Fixed foot of a palletizing robot, 300 a year. Datum: centre of its underside.

- Below: M20 bolts at (±320, ±270) and (±270, ±320); 20 mm dowels at (-255, -255) and (255, 255).
- Top, at 170 mm: a reducer with a 420 mm spigot and 500 mm flange, twenty M16 screws on 465 mm from 9°, a 12 mm pin at 0°.
- Also on top, at y = 320: a stop block with M16 screws at x = ±50 and ±135, and a 25 mm pin at x = 0.
- Connector plate, upright at y = 346, centred 90 mm up: M6 at ±158, ±32. Cables pass inwards.
- Lifting brackets at (±318, ±132), 40 mm up: two M12 each, 32 mm apart along x.
- A 510 mm floor disc at 17 mm: four M6 on 488 mm from 45°.
- An earth terminal on top of the foot, 36 mm up: M6 at (-215, 270).

Cables lie in a loop inside. The robot tilts it with 27 kN m; the stop brings 135 kN along x.

So many faces at different heights round a hollow suit one sand casting. A weldment would need each pad fitted, welded and stress-relieved. Grey iron is stiff enough in these thick walls and machines easily.

A drum 550 mm across joins the reducer to a foot 720 mm square and 36 mm thick. Its 18 mm wall leaves about 514 mm inside for the cable loop. The top thickens to 34 mm, so each M16 screw has about two diameters of thread. When it tilts over a corner, the two bolts at the opposite corner hold 27 / 0.83 / 2 = 16 kN each, little for M20.

A box cast on the drum's back does two jobs. Its upright face takes the connector plate, with a 290 x 72 mm window into the drum, and its top carries the stop block, so the 135 kN passes straight into the foot.

Only seats are machined: underside, top, bore, bolt seats, four bracket pads and the connector face. The floor's four lugs stay as cast.

CAD program (CadQuery, mm):

```python
"""Base."""

import math
import cadquery as cq

STOCK = 3  # on the machined faces of castings
DRAFT = 2
LEAD_IN = 1
PITCH = {3: 0.5, 4: 0.7, 5: 0.8, 6: 1, 8: 1.25, 10: 1.5, 12: 1.75, 16: 2, 17: 1, 20: 2.5, 22: 1.5, 23: 1, 32: 1.5, 40: 1.5, 45: 1.5}
TAP_DRILL = {3: 2.5, 4: 3.3, 5: 4.2, 6: 5, 8: 6.8, 10: 8.5, 12: 10.2, 16: 14, 20: 17.5}
CLEAR = {3: 3.4, 4: 4.5, 5: 5.5, 6: 6.6, 8: 9, 10: 11, 12: 13.5, 16: 17.5, 20: 22}
COUNTERBORE = {6: 11, 8: 15, 10: 18, 12: 20, 16: 26, 20: 36}


def revolved(points):
    """The solid of an outline (diameter, z) about z."""
    return cq.Workplane("XZ").polyline([(d / 2, z) for d, z in points]).close().revolve(360, (0, 0, 0), (0, 1, 0))


def tapped(d, depth):
    """What a drill and a tap take away below each point."""
    core, end = TAP_DRILL[d], depth + 3 * PITCH[d]
    tool = revolved([(0, 1), (d, 1), (d, -depth), (core, -depth), (core, -end), (0, -end - 0.3 * core)]).val()
    return lambda loc: tool.moved(loc)


def reamed(d, depth):
    """What a drill and a reamer take away below each point."""
    core = d - 0.5
    tool = revolved([(0, 1), (d + 1, 1), (d + 1, 0), (d, -0.5), (d, -depth), (core, -depth), (0, -depth - 0.3 * core)]).val()
    return lambda loc: tool.moved(loc)


def rounded(width, height, r):
    return cq.Sketch().rect(width, height).vertices().fillet(r)


REDUCER_REAR = 420  # diameter of the case behind its flange
REDUCER_RING = (465, 20, 16)  # pitch circle, count and size of the case screws
CASE_DOWEL = 12  # midway between two case screws
LUG_DRAFT = 1.5
FOOT_SQUARE, FOOT_THICK, FOOT_CORNER = 720, 36, 50
DRUM_D, DRUM_TOP, DRUM_WALL, DRUM_FLANGE = 550, 170, 18, 34
ANCHOR_PITCH, ANCHOR_SPOT = (640, 540), 2
ANCHORS = [(sx * a / 2, sy * b / 2) for a, b in (ANCHOR_PITCH, ANCHOR_PITCH[::-1]) for sx in (-1, 1) for sy in (-1, 1)]
BASE_DOWELS = [(-255, -255), (255, 255)]
POCKET_Y, POCKET_SEAT, POCKET_SCREW_X, POCKET_PAD = 132, 40, (302, 334), 66
POCKET_PADS = [(sx * sum(POCKET_SCREW_X) / 2, sy * POCKET_Y) for sx in (-1, 1) for sy in (-1, 1)]
POCKET_SCREWS = [(sx * x, sy * POCKET_Y) for sx in (-1, 1) for sy in (-1, 1) for x in POCKET_SCREW_X]
PANEL_FACE, PANEL_Z, PANEL_BOSS, PANEL_WINDOW = 346, 90, 344, (290, 72)  # the connector box at the back of the drum
PANEL_SCREWS = [(sz * 32, sx * 158) for sx in (-1, 1) for sz in (-1, 1)]  # z, x
STOP_R, STOP_SCREW_X, STOP_PIN = 320, (-135, -50, 50, 135), (25, 50)  # the stop of axis 1 stands on that box, and a pin takes its thrust
FLOOR_TOP = 17
FLOOR_PCD = 488
EARTH_AT = (-215, 270)

lean = (DRUM_TOP - FOOT_THICK) * math.tan(math.radians(DRAFT))
room = DRUM_D - 2 * DRUM_WALL

# foot and drum
base = (
    cq.Workplane("XY", origin=(0, 0, -STOCK))
    .placeSketch(rounded(FOOT_SQUARE, FOOT_SQUARE, FOOT_CORNER))
    .extrude(FOOT_THICK + STOCK, taper=DRAFT)
    .faces(">Z").edges().fillet(5)
    .union(revolved([(0, FOOT_THICK), (DRUM_D + lean, FOOT_THICK), (DRUM_D - lean, DRUM_TOP + STOCK), (0, DRUM_TOP + STOCK)]))
    .edges(cq.selectors.RadiusNthSelector(-1)).fillet(6)
)

# pocket pads and the connector box
pads = (
    cq.Workplane("XY", origin=(0, 0, FOOT_THICK))
    .pushPoints(POCKET_PADS)
    .circle(POCKET_PAD / 2)
    .extrude(POCKET_SEAT - FOOT_THICK, taper=10)
)
box = (
    cq.Workplane("XY", origin=(0, PANEL_FACE + 2 * STOCK - 156 / 2, FOOT_THICK))
    .placeSketch(rounded(PANEL_BOSS + 2 * STOCK, 156, 6))
    .extrude(DRUM_TOP + STOCK - FOOT_THICK, taper=LUG_DRAFT)
)
window = (
    cq.Workplane("XZ", origin=(0, FOOT_SQUARE / 2, PANEL_Z))
    .rect(*PANEL_WINDOW)
    .extrude(FOOT_SQUARE / 2)
    .edges("|Y").fillet(12)
)
base = base.union(pads).union(box).cut(window)

# the room in the drum and the reducer's bore
base = base.cut(revolved([
    (0, -STOCK), (room + lean, -STOCK), (room - lean, DRUM_TOP - DRUM_FLANGE - 8), (room - lean - 16, DRUM_TOP - DRUM_FLANGE),
    (REDUCER_REAR, DRUM_TOP - DRUM_FLANGE), (REDUCER_REAR, DRUM_TOP - LEAD_IN), (REDUCER_REAR + 2 * LEAD_IN, DRUM_TOP),
    (REDUCER_REAR + 2 * LEAD_IN, DRUM_TOP + STOCK), (0, DRUM_TOP + STOCK)]))

# lugs for the floor
lugs = (
    cq.Workplane("XY", origin=(0, 0, FLOOR_TOP))
    .polarArray(FLOOR_PCD / 2 + 6, 45, 360, 4)
    .rect(30, 18)
    .extrude(30)
    .edges("|Z").fillet(8)
)
base = base.union(lugs)

# machined faces
base = base.intersect(cq.Workplane("XY").box(FOOT_SQUARE + 10, FOOT_SQUARE + 10, DRUM_TOP, centered=(True, True, False)))
base = base.cut(
    cq.Workplane("XY", origin=(0, PANEL_FACE, POCKET_SEAT))
    .box(PANEL_BOSS + 10, 10, DRUM_TOP, centered=(True, False, False))
)

# holes in the top of the drum
top = cq.Workplane("XY", origin=(0, 0, DRUM_TOP))
ring_pcd, ring_count, ring_screw = REDUCER_RING
base = (
    base.copyWorkplane(top).polarArray(ring_pcd / 2, 9, 360, ring_count).hole(ring_screw, DRUM_FLANGE + 1)
    .copyWorkplane(top).pushPoints([(ring_pcd / 2, 0)]).cutEach(reamed(CASE_DOWEL, 18), True)
    .copyWorkplane(top).pushPoints([(x, STOP_R) for x in STOP_SCREW_X]).cutEach(tapped(16, 30), True)
    .copyWorkplane(top).pushPoints([(0, STOP_R)]).cutEach(reamed(STOP_PIN[0], STOP_PIN[1] / 2 + 1), True)
)

# holes in the foot
foot = cq.Workplane("XY", origin=(0, 0, FOOT_THICK))
seats = cq.Workplane("XY", origin=(0, 0, POCKET_SEAT))
base = (
    base.copyWorkplane(foot).pushPoints(ANCHORS).cboreHole(CLEAR[20], COUNTERBORE[20], ANCHOR_SPOT)
    .copyWorkplane(foot).pushPoints([EARTH_AT]).cutEach(tapped(6, 12), True)
    .copyWorkplane(seats).pushPoints(POCKET_SCREWS).cutEach(tapped(12, 24), True)
)

# holes from below and from the back
below = cq.Workplane("YX")
floor = cq.Workplane("YX", origin=(0, 0, FLOOR_TOP))
panel = cq.Workplane("ZX", origin=(0, PANEL_FACE, PANEL_Z))
base = (
    base.copyWorkplane(below).pushPoints(BASE_DOWELS).cskHole(20, 21, 90)
    .copyWorkplane(floor).polarArray(FLOOR_PCD / 2, 45, 360, 4).cutEach(tapped(6, 14), True)
    .copyWorkplane(panel).pushPoints(PANEL_SCREWS).cutEach(tapped(6, 14), True)
)

result = base
```
